Design the sole of the left drive's pedestal. Origin is the pinion's axis: a runs away from the motor, b is 90° clockwise from a, seen from above.

- Pinion guard: radius 153, beside the sole.
- Upright, welded on top: b = -241 to -196, a = -370 to 215.
- Milled pads below, 50 mm square, with M16 screws: (-176, -392), (-96, -270), (88, -288), (200, -160), (234, -97).
- Plain pad: (-205, -20).
- Fixed 16 mm dowel, standing in a pad too: (-318, -155). The drive swings about it, 1 mm each way at the pinion, to set the mesh.
- A stop block, 60 x 40, stands over the screw at (234, -97), a = 212 to 272. An M12 pull screw acts along b at a = 256, below the block. It comes through an adjuster block that is fixed to the base beside the sole, a = 226 to 286, b = -149 to -124.

The 380 kg drive must stand safely with its screws slack. An emergency stop puts about 35 kN on the pinion. Thirty a year.

The sole is S355 plate, plasma-cut 35 mm thick. Its underside is milled after welding, which leaves 30 mm, because it sets the pinion parallel to its ring gear.

The edge round the pinion stays at least 172 mm from the axis, 19 mm clear of the guard. On the motor's side a toe reaches forward to b = 10 over the plain pad. The heavy motor and gearbox lie in front of the upright, and this pad keeps the drive from tipping while the screws are slack.

The five screw holes are 20 mm, 2 mm of play all round an M16. The farthest is 555 mm from the dowel, and the pinion 354, so the pinion can move 2 x 354 / 555 = 1.3 mm each way. This runs 31° off the line to the ring gear, so 1.1 mm of it sets the mesh. The dowel hole is chamfered below to find the dowel.

A square ear carries the stop block. Its side face has the M12 thread, 22 mm deep, 15 mm above the milled underside.

The part in build123d (millimetres):

```python
"""Pedestal sole left: the right-hand sole, mirrored. Origin on the ring gear's axis, z = 0 at the sole's underside; the left pinion's axis is at x = -493, y = 631."""

import math
from build123d import *

BLIND = {"box": 18, "guard": 18, "rail": 21, "edge": 8, "distributor": 12, "block": 18, "post": 26, "clip": 12, "glands": 14, "sole": 22, "adjuster": 22, "lid": 12, "upright": 12}  # depths of the blind threads
PITCH = {4: 0.7, 5: 0.8, 6: 1, 8: 1.25, 10: 1.5, 12: 1.75, 16: 2, 20: 2.5, 24: 3}  # ISO 261 coarse
DOWEL_D = 16
LEAD_IN = 1
DEBURR = 0.3  # the cut edges of large plates are broken by hand before painting, wherever a hand meets them
DECK_TOP, DECK_T = 580, 25
DECK_Z = DECK_TOP - DECK_T
SLEW_H = 63
SEAT_T = 9.5
FLANGE_TOP = DECK_Z - SLEW_H - 2 * SEAT_T
MODULE, RING_TEETH, PINION_TEETH = 6, 300, 33
PINION_AT, PINION_ANGLE, DRIVE_YAW = MODULE * (RING_TEETH - PINION_TEETH) / 2, 52, -33
SOLE_T, SOLE_PAD = 30, (50, 50, 5)
SOLE_FRONT = [(100, 550), (110, 352), (539, 293)]  # on the base
STOP_A = (212, 272)
STOP_B = (-117, -77)
STOP_HOLE_A = 234
SOLE_SIDE, SOLE_TOE = 222, (-250, -175, 10)  # outer edge; from a, to a, edge at b: the toe stands in front of the drive's centre of mass
SOLE_EAR = [(SOLE_SIDE, STOP_B[0]), (STOP_A[1], STOP_B[0]), (STOP_A[1], STOP_B[1])]
SOLE_BACK = [(190, STOP_B[1]), (90, -172), (-90, -172), (SOLE_TOE[1], -85), (SOLE_TOE[1], SOLE_TOE[2]), (SOLE_TOE[0], SOLE_TOE[2]), (-380, -200), (-380, -250)]
STOP_BOLT = (STOP_HOLE_A, sum(STOP_B) / 2)
SOLE_FRONT_BOLTS = [(132, 398), (265, 457), (410, 342)]
EAR_BOLT = (200, -160)
SOLE_PIVOT = (-318, -155)
SOLE_HOLE = 20  # wide: the drive swings 1.1 each way at the mesh
SOLE_Z = FLANGE_TOP + SOLE_PAD[2]
ADJUSTER_A = 256
PULL_Z = SOLE_Z + SOLE_T / 2


def polar(r, angle):
    return r * math.cos(math.radians(angle)), r * math.sin(math.radians(angle))


def turned(point, angle):
    c, s = polar(1, angle)
    return point[0] * c - point[1] * s, point[0] * s + point[1] * c


def by_drive(a, b):
    """A point of the right-hand drive, on the base."""
    (x, y), (u, v) = polar(PINION_AT, PINION_ANGLE), turned((a, b), DRIVE_YAW)
    return x + u, y + v


def half_section(points):
    """An outline of (radius, height) points, to be revolved about Z."""
    with BuildSketch(Plane.XZ) as s:
        Polygon(*points, align=None)
    return s.sketch


def tapped_hole(size, depth):
    """A blind thread below z = 0, with its deeper tapping hole."""
    core, drilled = (size - PITCH[size]) / 2, depth + 3 * PITCH[size]
    with BuildPart() as p:
        revolve(half_section([(0, 0), (size / 2, 0), (size / 2, -depth), (core, -depth), (core, -drilled), (0, -drilled - 0.6 * core)]), Axis.Z)
    return p.part


def top_edges(part):
    """The edges of a plate's upper face."""
    return part.faces().sort_by(Axis.Z)[-1].edges()


SOLE = SOLE_FRONT + [by_drive(*p) for p in SOLE_EAR + SOLE_BACK]
SOLE_BOLTS, SOLE_DOWEL = SOLE_FRONT_BOLTS + [by_drive(*EAR_BOLT)], by_drive(*SOLE_PIVOT)
STOP_SCREW = by_drive(*STOP_BOLT)
SOLE_THREAD, SETTING_WAY = (*by_drive(ADJUSTER_A, STOP_B[0]), PULL_Z - SOLE_Z), (*polar(1, DRIVE_YAW - 90), 0)


def make_pedestal_sole():
    with BuildPart() as p:
        with BuildSketch() as s:
            Polygon(*SOLE, align=None)
            fillet(s.vertices().sort_by_distance((*by_drive(STOP_A[1], STOP_BOLT[1]), 0))[len(SOLE_EAR):], 12)  # the ear stays square under its stop
        extrude(amount=SOLE_T)
        chamfer(top_edges(p), DEBURR)
        with Locations(*SOLE_BOLTS, STOP_SCREW):
            Hole(SOLE_HOLE / 2)
        with Locations(Plane((*SOLE_DOWEL, 0), z_dir=(0, 0, -1))):
            CounterSinkHole(DOWEL_D / 2, DOWEL_D / 2 + LEAD_IN, counter_sink_angle=90)
        with Locations(Plane(SOLE_THREAD, z_dir=SETTING_WAY)):
            add(tapped_hole(12, BLIND["sole"]), mode=Mode.SUBTRACT)
    return p.part


part = make_pedestal_sole()

with BuildPart() as p:
    add(mirror(part, Plane.YZ, mode=Mode.PRIVATE))

result = p.part
```
